A toy robot stands on two heavy feet, each in two halves. This is the half of the right foot that faces the other foot. We want about 12 g in it, low down, because that weight keeps the robot upright on a slope.

Datum: the floor under the ankle, on the seam between the halves. Your half lies toward +x; y points to the heel, z up. The foot is toed out by 3 degrees, so the robot's middle plane is at x 15 beside the ankle and comes nearer toward the heel. The left foot comes as near from the other side.

The outer half's seam runs from y −20.75 to 16.95 and up to z 15.7. It has two spigots, 2.9 across and 1 mm long, at y −12.3 and 4.5, both at z 4.6, with pilots for 1.7 × 5 mm screws.

Both halves close on the ankle: a 6 mm ball at z 13.8 on a 3.5 mm stem from above, a 3.5 × 1.5 O-ring on its lower half, 20 degrees of tilt. Up to 50 N comes down through it. Make 200,000 a year.

Weight in a small space and a thin, detailed skin point to zinc, die-cast. The wall is 0.9 mm, and the casting is tumbled and painted.

It reaches 13.55 mm from the seam. As the foot is toed out, it comes nearest to the robot's middle plane a little behind the ankle, and about 1.2 mm is left there. The sole rises by 0.75 degrees from the seam so that the half leaves the die. That is under 0.2 mm at the edge, and the foot stands on its middle line.

The screws go in from this side, where the other foot hides them. Each has a 3.1 mm nest for the spigot, a 1.9 mm hole and a 3.5 mm well for the head, in a boss that runs down into the sole.

A rib 8.4 mm wide holds half the ankle's socket. The seat is 6.2 mm, and a lip 5.2 mm across keeps the ball from pulling out upward. Its mouth flares so that the stem can tilt, and a ramp squeezes the O-ring gradually as the halves close.

CAD program (build123d, mm):

```python
"""Right inner foot."""

import functools
import math
from bisect import bisect
from itertools import accumulate, pairwise
from build123d import *

OUTER = 1
INNER = -1
ALONG_X = Plane.YZ
ALONG_Z = Plane.XY
DRAFT = 1
SKIN_DRAFT = 1.5
PIN_DRAFT = 0.75
ANKLE_Z = 13.8
BALL_D = 6
NECK_BALL_D = 7
PLAY = 0.2
LEAD_IN = 0.4
RING_BORE = 4.5
ANKLE_RING_BORE = 3.5
BALL_LIFT, RING_RAMP, RING_RAMP_ANGLE = 0.19, 0.5, 35  # the ring lifts its ball against the lip
SOCKETS = {"neck": (NECK_BALL_D, RING_BORE, 6, 32, 4.6), "ankle": (BALL_D, ANKLE_RING_BORE, 5.2, 24, 3.2)}  # ball, ring, lip, the mouth's flare, far opening
SOCKET_BACK = 3.2
ANKLE_SOCKET_W = 8.4
CLEAR_D = 2.2
SPIGOT_D = 3.6
WELL_D = 4.1
SMALL_CLEAR_D = 1.9
SMALL_SPIGOT_D = 2.9
SMALL_BOSS_D = 3.6
SMALL_WELL_D = 3.5
SMALL_WELL_BOSS_D = 5.3
WELL_FLOOR = 1.4
SPIGOT_L = 1
SMALL_ZINC_PILOT_D = 1.5
SOLE = [(0, -20.5), (6, -19.2), (10.6, -14.5), (12.8, -7.5), (13.3, 0), (13, 8), (10.8, 13.6), (5.8, 16.2), (0, 16.7)]
FOOT_H, FOOT_FULL, FOOT_WALL = 15.7, (3, 3.1, 3.6), 0.9
WELT_H, WELT_PROUD, SOLE_EDGE = 3.4, 0.25, 0.7
TOE_CAP_W, TOE_CAP_L, TOE_CAP_AT, TOE_CAP_SLOPE, TOE_CAP_PROUD = 15, 14, (-9, 8), 55, 0.35
FOOT_SCREWS, FOOT_PILOT_DEPTH = ((-12.3, 4.6), (4.5, 4.6)), 3.8
HEEL_RING_AT, HEEL_RING_D, HEEL_RING_X = (3.8, 4.8), 5, 13.8
HEEL_ARCH_W, HEEL_ARCH_H, HEEL_ARCH_PROUD = 16, 11.5, 0.2


def tan(degrees):
    return math.tan(math.radians(degrees))


def whole(half):
    """A closed outline from its right half."""
    return [*half, *((-u, v) for u, v in half[-2:0:-1])]


def spaced(outline, inset=0.0, count=36):
    """Points at even steps on the smooth curve through an outline, moved inward by inset."""
    curve = Edge.make_spline([Vector(p) for p in outline], periodic=True)
    spots = [(curve.position_at(k / count), curve.tangent_at(k / count)) for k in range(count)]
    return [(p.X - inset * t.Y, p.Y + inset * t.X) for p, t in spots]


def loop(plane, points, height, arcs=2):
    """A smooth closed wire through evenly spaced points, at a height over the plane."""
    ring = [plane.from_local_coords((u, v, height)) for u, v in points] * 2
    way = lambda k: (8 * (ring[k + 1] - ring[k - 1]) - (ring[k + 2] - ring[k - 2])) / 12
    step = len(points) // arcs
    return Wire([Edge.make_spline(ring[k:k + step + 1], [way(k), way(k + step)], parameters=list(range(step + 1)), scale=False) for k in range(3, len(points) + 3, step)])


def dome(plane, outline, depth, full, pole=0.0, wall=0.0, sections=12):
    """A cushion lofted from an outline on the plane to its crown over (0, pole). full: 2 is elliptic, 5 nearly square. With wall: the room inside it."""
    points, way, depth = spaced(outline, wall), math.copysign(1, depth), abs(depth) - wall
    sizes = wide, low, high = max(u for u, v in points), pole - min(v for u, v in points), max(v for u, v in points) - pole
    mean = (depth + wide) / 2
    full = [1 / (0.5 - math.log2(((mean + wall) * 2 ** (0.5 - 1 / n) - wall) / mean)) for n in full]  # an even wall at the corners too
    left = lambda h, n, size: (1 - (h / depth) ** n) ** (1 / n) * (size - h * tan(SKIN_DRAFT))
    heights = [(depth - 0.02) * (1 - (1 - k / 500) ** 3) for k in range(501)]
    run = [0, *accumulate(math.dist(a, b) for a, b in pairwise((h, left(h, full[0], wide)) for h in heights))]
    wires = []
    for h in (heights[bisect(run, run[-1] * k / sections + 1e-9) - 1] for k in range(sections + 1)):
        side, below, above = (left(h, n, size) for n, size in zip(full, sizes))
        wires.append(loop(plane, [(u * side / wide, pole - below + (v - pole + low) * (below + above) / (low + high)) for u, v in points], way * h))
    return Solid.make_loft(wires)


def prism(plane, outline, rows, grow=0.0):
    """A smooth outline drawn straight through (height, inset) rows along the plane's normal."""
    return Solid.make_loft([loop(plane, spaced(outline, inset - grow), height, 4) for height, inset in rows], ruled=True)


def post(plane, at, d, start, end, draft=0.0):
    """A round boss or hole of diameter d at start, which widens toward end by draft (narrows, if negative)."""
    base, length = Plane(plane.from_local_coords((*at, start)), plane.x_dir, plane.z_dir * math.copysign(1, end - start)), abs(end - start)
    return Solid.make_cone(d / 2, d / 2 + length * tan(draft), length, base) if draft else Solid.make_cylinder(d / 2, length, base)


def block(plane, at, w, h, r, start, end, draft=0.0):
    """The same for a rectangle with corner radius r."""
    grow = abs(end - start) * tan(max(draft, 0))
    wide_end, slim_end = (end, start) if draft > 0 else (start, end)
    with BuildPart() as part:
        with BuildSketch(plane.offset(wide_end)), Locations(at):
            RectangleRounded(w + 2 * grow, h + 2 * grow, r + grow) if r else Rectangle(w + 2 * grow, h + 2 * grow)
        extrude(amount=abs(end - start), dir=plane.z_dir * (slim_end - wide_end), taper=abs(draft))
    return part.solid()


def spigot(plane, at, d, start, end):
    """It locates the other half, and its chamfer finds the nest."""
    with BuildPart() as part:
        add(post(plane, at, d, start, end, -PIN_DRAFT))
        chamfer(faces().sort_by(Axis(plane.origin, plane.z_dir * (end - start)))[-1].edges(), LEAD_IN)
    return part.solid()


def socket(joint, plane, z, way):
    """The room of a ball between two halves: its seat, the mouth with a lip all round, the far opening, and the ramp that takes the O-ring in as the halves close."""
    ball_d, _, lip_d, flare, far_d = SOCKETS[joint]
    middle, lip = z - way * BALL_LIFT, z + way * math.sqrt(ball_d ** 2 - lip_d ** 2) / 2
    seat = Solid.make_sphere((ball_d + PLAY) / 2, Plane((0, 0, middle), -plane.y_dir, plane.z_dir))
    mouth = post(ALONG_Z, (0, 0), lip_d - tan(flare), lip - way * 0.5, lip + way * 3.5, flare)
    ramps = [post(plane, (0, middle), ball_d + PLAY + 2 * RING_RAMP, 0, half * 1.2, -RING_RAMP_ANGLE).split(Plane((0, 0, z + way * 0.4), z_dir=(0, 0, -way))) for half in (1, -1)]
    return [seat, mouth, post(ALONG_Z, (0, 0), far_d, z, z - way * (SOCKET_BACK + 0.6)), *ramps]


def well(plane, at, way, face=0.0, spigot_d=SPIGOT_D, clear_d=CLEAR_D, well_d=WELL_D):
    """What a screw needs in the half that takes its head: a nest for the other half's spigot, a clearance hole and a well."""
    nest, seat = face + SPIGOT_L + 0.15, face + SPIGOT_L + WELL_FLOOR
    return [post(plane, at, spigot_d + PLAY, way * (face - 0.5), way * nest),
            post(plane, at, clear_d, way * (nest - 0.5), way * (seat + 0.5)),
            post(plane, at, well_d, way * seat, way * 24, PIN_DRAFT)]


def foot_body(wall=0.0):
    return dome(ALONG_Z, whole(SOLE), FOOT_H, FOOT_FULL, 0, wall)


def above_sole(half, wall=0.0):
    """All that lies on one side of the seam and over the sole, which rises a little from the seam for draft."""
    return block(ALONG_X, (0, 20 + wall), 60, 40, 0, 0, half * 20, -PIN_DRAFT)


@functools.cache
def foot_skin():
    with BuildPart() as part:
        add(foot_body())
        toe = Plane((0, *TOE_CAP_AT), (1, 0, 0), (0, -1, tan(TOE_CAP_SLOPE)))
        with BuildPart():
            with BuildSketch(toe):
                RectangleRounded(TOE_CAP_W, TOE_CAP_L, 5)
            extrude(amount=14)
            add(foot_body(-TOE_CAP_PROUD), mode=Mode.INTERSECT)
        split(bisect_by=Plane.XY.offset(WELT_H - 1))
        add(prism(ALONG_Z, whole(SOLE), [(-0.2, SOLE_EDGE), (SOLE_EDGE, 0), (WELT_H, 0.1)], WELT_PROUD))
    return part.solid()


def foot_well(at):
    return well(ALONG_X, at, INNER, 0, SMALL_SPIGOT_D, SMALL_CLEAR_D, SMALL_WELL_D)


@functools.cache
def foot(half):
    """Half of a left foot. The screws go in from the inner side."""
    far = half * 16
    with BuildPart() as room:
        add(foot_body(FOOT_WALL))
        add(above_sole(half, FOOT_WALL), mode=Mode.INTERSECT)
        add(block(ALONG_X, (0, ANKLE_Z - SOCKET_BACK + 5), ANKLE_SOCKET_W, 10, 2.4, 0, far, PIN_DRAFT), mode=Mode.SUBTRACT)
        for y, z in FOOT_SCREWS:
            if half == OUTER:
                add(post(ALONG_X, (y, z), SMALL_BOSS_D, 0, far, DRAFT), mode=Mode.SUBTRACT)
            else:
                add(block(ALONG_X, (y, z - 2), SMALL_WELL_BOSS_D, SMALL_WELL_BOSS_D + 4, 2.5, 0, far, DRAFT), mode=Mode.SUBTRACT)
    with BuildPart() as part:
        add(foot_skin())
        add(above_sole(half), mode=Mode.INTERSECT)
        if half == OUTER:
            arch = block(ALONG_X, (HEEL_RING_AT[0], HEEL_ARCH_H - 10), HEEL_ARCH_W, 20, HEEL_ARCH_W / 2 - 1, 5, 16, -DRAFT)
            add(arch.split(Plane.XY.offset(WELT_H - 0.5)) & foot_body(-HEEL_ARCH_PROUD))
            add(post(ALONG_X, HEEL_RING_AT, HEEL_RING_D, HEEL_RING_X, HEEL_RING_X - 2, 5))
            add(post(ALONG_X, HEEL_RING_AT, HEEL_RING_D - 2, HEEL_RING_X - 0.3, HEEL_RING_X + 1, 10), mode=Mode.SUBTRACT)
        add(room.part, mode=Mode.SUBTRACT)
        add(socket("ankle", ALONG_X, ANKLE_Z, 1), mode=Mode.SUBTRACT)
        if half == OUTER:
            add([spigot(ALONG_X, at, SMALL_SPIGOT_D, 0, -SPIGOT_L) for at in FOOT_SCREWS])
            add([post(ALONG_X, at, SMALL_ZINC_PILOT_D, -SPIGOT_L, FOOT_PILOT_DEPTH, -PIN_DRAFT) for at in FOOT_SCREWS], mode=Mode.SUBTRACT)
        else:
            add([cut for at in FOOT_SCREWS for cut in foot_well(at)], mode=Mode.SUBTRACT)
    return part.part


shape = foot(INNER)

with BuildPart() as part:
    add(shape)
    mirror(about=Plane.YZ, mode=Mode.REPLACE)

result = part.part
```
